This block joins a hexacopter's inner arm to two outer booms. Datum: the middle of its face against the arm, x outward, z up.

- Arm: its end collar is an octagon 32 × 44 mm, with its lower edge bevelled 3 mm. A tongue 11.96 mm wide and 10 long enters at z 4 to 9.5. The fold pin, 4 mm and level, lies at x −21, z −24, in a knuckle 10.96 mm wide.
- Booms: upright 4 mm pins at x 26, y ±24.5. Their cheeks are 16 mm wide and 20 mm apart, and swing from 57° to 2° off x. Bushes: 6 mm outside, 4.3 long, 0.98 flange. Behind its pin each boom has a tail, 4.5 mm thick with its top at z −15.5, which widens from 16 to 21 mm. At 57° the tails' ends meet under the block at y 0, and the block stops them there.
- Stays: one on each side stops the fold at 100°. It turns on an M3 screw at x 3.5, z 1.5.
- Lock: an M6 thumbscrew bears on the tongue from above at x 6. An M4 ball plunger, level at z 21.3 and screwed in from the outer side, drags on its thread.
- Tail lock: a sprung taper under the block holds both tails. It slides on a shoulder screw, whose M3 end enters the block from below at x 10.24, y 0.
- Inside: a 24.4 × 23.2 mm circuit board, fitted from the outer end with two M2 screws at y ±8.5, z 11; leads cross the face at z −4.3, and a rubber clamp 6 mm thick grips them just behind it.

Each boom puts up to 14 N m across its pin. 300 a year.

Everything meets in one block, so I mill it from 7075-T6, with its pockets open to the nose or the mating face.

Each swing pin runs through a lobe 18 mm high, which with two bush flanges fills the 20 mm between the cheeks. The bushes are centred 13.7 mm apart, so 14 N m loads each with 1,020 N, or 40 MPa on its 6 × 4.3 mm seat. Round the seat, 4.5 mm of metal remains.

Two ears, 4.5 mm thick and 11 mm apart, reach back under the arm to the fold pin. The tongue's slot is 12 mm wide and 11 deep, so it fits closely at the sides and never bottoms. Above it, 7.5 mm of metal holds the M6 thread.

The board's room is 25 mm wide and leaves 3.5 mm side walls. A smaller duct leads on to a window in the face for the leads. The nose flares slightly at its end, to stop the closed booms at 2°.

CAD program (CadQuery, mm):

```python
"""Fork core. Origin in the middle of the mating face, x outward, as in flight."""

from math import cos, radians, sin, sqrt, tan
import cadquery as cq

PITCH = {2: 0.4, 2.5: 0.45, 3: 0.5, 4: 0.7, 6: 1.0}
TAP_DRILL = {2: 1.6, 2.5: 2.05, 3: 2.5, 4: 3.3, 6: 5.0}
LEAD_IN = 0.5
COLLAR_W = 32
COLLAR_H = 44
COLLAR_CORNER = 8.5
TONGUE_W = 12
FOLD_X = -21
FOLD_Z = -24
EYE_R = 4.8
EAR_IN = 5.5
EAR_OUT = 10
EAR_ROOT = 3.4
EAR_PLAY = 0.3
PIN_D = 4
BUSH_D = 6
STAY_PIVOT = (3.5, 1.5)
STAY_THREAD = 4
HEAD_L, HEAD_TOP, NOSE_L, NOSE_TOP, CORE_BOTTOM = 19, 25, 33.5, 17, -15.3
SLOT_DEPTH, SLOT_LOW, SLOT_HIGH, SLOT_R = 11, 2.2, 17.5, 1.6
ROOM_W, ROOM_LOW, ROOM_HIGH, ROOM_R, SHELF_X, RECESS_HIGH, RECESS_X = 25, -9.3, 14.5, 4.2, 15, 8, 12.5
DUCT, LIP_WINDOW, LIP = (22, 10, ROOM_R), (20.4, 8.6, 3.2), 1.5
WIRE_Z = ROOM_LOW + DUCT[1] / 2
SWING_X, SWING_Y, SPREAD, LOBE_R, LOBE_H = 26, 24.5, 57, 7.5, 18
CLOSED, PAD_L, PAD_TOP, PAD_R, STOP_Y, STOP_BACK = 2, 4.5, 12, 15, (5.5, 12.5), 3
FOLD_LOCK_X = 6
BOLT_D = 6
PLUNGER_Z = -3.7
SEAT_PLAY = 0.15
SWING_LOCK_X = SWING_X - SWING_Y / tan(radians(SPREAD)) + SEAT_PLAY
BOARD_THREAD = 4.5
FORK_SCREWS = [(-8.5, 11), (8.5, 11)]
CHEEK_W = 16
TAIL_T = 4.5
TAIL_TOE = 10.5
TAIL_GAP = 0.2
SEAT_AT = SWING_Y / sin(radians(SPREAD))
PLUG_R = 3.2
SIDES = (1, -1)


def polar(r, angle, across=0):
    """The point r along a direction and `across` to its left."""
    a = radians(angle)
    return r * cos(a) - across * sin(a), r * sin(a) + across * cos(a)


def mirrored(half):
    """A closed outline from its half with positive x."""
    return [*half, *[(-x, y) for x, y in reversed(half)]]


def bore(at, along, d, depth):
    """A plain hole from a point."""
    return cq.Workplane(cq.Plane(origin=at, normal=along)).circle(d / 2).extrude(depth)


def drilled_depth(d, thread, run=3):
    """A blind hole runs on for some pitches past its thread."""
    return round(thread + run * PITCH[d], 1)


def blind_thread(at, along, d, depth, run=3):
    """A level blind tapped hole, with the tapping drill's run and point."""
    r, end = TAP_DRILL[d] / 2, drilled_depth(d, depth, run)
    return (
        cq.Workplane(cq.Plane(origin=at, xDir=along, normal=(0, 0, 1)))
        .polyline([(0, 0), (0, d / 2), (depth, d / 2), (depth, r), (end, r), (end + r / tan(radians(59)), 0)])
        .close()
        .revolve(360, (0, 0), (1, 0))
    )


def pocket(floor, z, w, h, r, depth=NOSE_L, taper=0):
    """A rounded rectangular pocket along x, from its floor."""
    section = cq.Sketch().rect(w, h).vertices().fillet(r)
    return cq.Workplane("YZ", origin=(floor, 0, z)).placeSketch(section).extrude(depth, taper=taper)


def near(a, b):
    """Selects the edges nearest to two places."""
    return cq.selectors.NearestToPointSelector(a) + cq.selectors.NearestToPointSelector(b)


def tail_end(y):
    """x of a tail's end at y: spread, it lies along the fork's middle."""
    return (y * cos(radians(SPREAD)) + TAIL_GAP) / sin(radians(SPREAD)) - SEAT_AT


def tail_side(x):
    """y of a tail's flank at x."""
    return CHEEK_W / 2 + (TAIL_TOE - CHEEK_W / 2) * x / tail_end(TAIL_TOE)


def tail_flank(y):
    """x in the core of the left tail's leading flank at y, with the boom spread."""
    (x0, y0), (x1, y1) = (polar(x, SPREAD, -tail_side(x)) for x in (0, tail_end(TAIL_TOE)))
    return SWING_X + x0 + (y - SWING_Y - y0) * (x1 - x0) / (y1 - y0)


def cheek_flank(x):
    """y of the left cheeks' inner flank at x, with the boom closed."""
    return SWING_Y + (x - SWING_X) * tan(radians(CLOSED)) - CHEEK_W / 2 / cos(radians(CLOSED))


side, top = COLLAR_W / 2, COLLAR_H / 2

# Head
core = (
    cq.Workplane("YZ")
    .polyline(mirrored([(side, CORE_BOTTOM), (side, top - COLLAR_CORNER), (side - COLLAR_CORNER - HEAD_TOP + top, HEAD_TOP)]))
    .close()
    .extrude(NOSE_L)
    .edges("|X")
    .filter(lambda e: e.Center().z > 0)
    .fillet(2)
)

# Nose: its flared end stops the closed booms
core = core.cut(
    cq.Workplane("XY", origin=(HEAD_L, 0, NOSE_TOP)).box(NOSE_L, COLLAR_W, HEAD_TOP, centered=(False, True, False))
)
pad = [(cheek_flank(x), x) for x in (NOSE_L - PAD_L, NOSE_L)]
nose = (
    cq.Workplane("XY", origin=(0, 0, CORE_BOTTOM))
    .polyline([(y, x) for x, y in mirrored([(side, HEAD_L), (side, SWING_X), *pad])])
    .close()
    .extrude(PAD_TOP - CORE_BOTTOM)
    .edges("|Z")
    .edges(near((SWING_X, side, 0), (SWING_X, -side, 0)))
    .fillet(PAD_R)
)
core = core.union(nose)

# Lobes for the swing pins
lobes = (
    cq.Workplane("XY", origin=(SWING_X, 0, -LOBE_H / 2))
    .slot2D(2 * SWING_Y + 2 * LOBE_R, 2 * LOBE_R, 90)
    .extrude(LOBE_H)
    .union(cq.Workplane("XY", origin=(HEAD_L, 0, 0)).box(HEAD_L, COLLAR_W, LOBE_H))
    .edges("|Z")
    .edges(near((SWING_X - LOBE_R, side, 0), (SWING_X - LOBE_R, -side, 0)))
    .fillet(ROOM_R)
)
core = core.union(lobes)

# Stop for the tails of the spread booms
stop = [(y, tail_flank(y)) for y in STOP_Y]
core = core.union(
    cq.Workplane("XY", origin=(0, 0, CORE_BOTTOM))
    .polyline([(y, x) for x, y in mirrored([*stop, (STOP_Y[1], stop[1][1] + STOP_BACK)])])
    .close()
    .extrude(-TAIL_T)
)

# Ears of the fold hinge
ridge, low = -top - EAR_PLAY, FOLD_Z - EYE_R
eye_end = FOLD_X + sqrt(EYE_R**2 - (ridge - FOLD_Z) ** 2)
ear = (
    cq.Workplane("XZ", origin=(0, -EAR_IN, 0))
    .moveTo(FOLD_X, low)
    .lineTo(EAR_ROOT, low)
    .lineTo(EAR_ROOT, CORE_BOTTOM)
    .lineTo(0, CORE_BOTTOM)
    .lineTo(0, ridge)
    .lineTo(eye_end, ridge)
    .threePointArc((FOLD_X - EYE_R, FOLD_Z), (FOLD_X, low))
    .close()
    .extrude(EAR_OUT - EAR_IN)
    .edges("|Y")
    .edges(near((eye_end, -EAR_IN, ridge), (0, -EAR_IN, ridge)))
    .fillet(PLUG_R)
)
core = (
    core.union(
        cq.Workplane("XY", origin=(0, 0, low)).box(EAR_ROOT, 2 * EAR_OUT, CORE_BOTTOM - low, centered=(False, True, False))
    )
    .union(ear)
    .union(ear.mirror("XZ"))
)

# From the nose: the board's room, a recess for its solder joints, the duct for the cable clamps, and the window in their lip
for high, floor in ((ROOM_HIGH, SHELF_X), (RECESS_HIGH, RECESS_X)):
    core = core.cut(pocket(floor, (ROOM_LOW + high) / 2, ROOM_W, high - ROOM_LOW, ROOM_R))
for size, floor in ((DUCT, LIP), (LIP_WINDOW, 0)):
    core = core.cut(pocket(floor, WIRE_Z, *size))

# Slot for the collar's tongue, with its lead-in
for grow, depth, taper in ((0, SLOT_DEPTH, 0), (LEAD_IN, LEAD_IN, 45)):
    core = core.cut(
        pocket(
            0,
            (SLOT_LOW + SLOT_HIGH) / 2,
            TONGUE_W + 2 * grow,
            SLOT_HIGH - SLOT_LOW + 2 * grow,
            SLOT_R + grow,
            depth,
            taper,
        )
    )

for y, z in FORK_SCREWS:
    core = core.cut(blind_thread((SHELF_X, y, z), (-1, 0, 0), 2, BOARD_THREAD))
for s in SIDES:
    core = core.cut(bore((SWING_X, s * SWING_Y, -LOBE_H / 2), (0, 0, 1), BUSH_D, LOBE_H))
    core = core.cut(blind_thread((STAY_PIVOT[0], s * side, STAY_PIVOT[1]), (0, -s, 0), 3, STAY_THREAD))
core = (
    core.cut(bore((FOLD_X, -EAR_OUT, FOLD_Z), (0, 1, 0), PIN_D, 2 * EAR_OUT))
    .cut(bore((FOLD_LOCK_X, 0, SLOT_HIGH - 1), (0, 0, 1), BOLT_D, HEAD_TOP))
    .cut(bore((FOLD_LOCK_X, 0, HEAD_TOP + PLUNGER_Z), (1, 0, 0), 4, HEAD_L - FOLD_LOCK_X))
    .cut(bore((SWING_LOCK_X, 0, WIRE_Z), (0, 0, -1), 3, -CORE_BOTTOM))
)

result = core
```
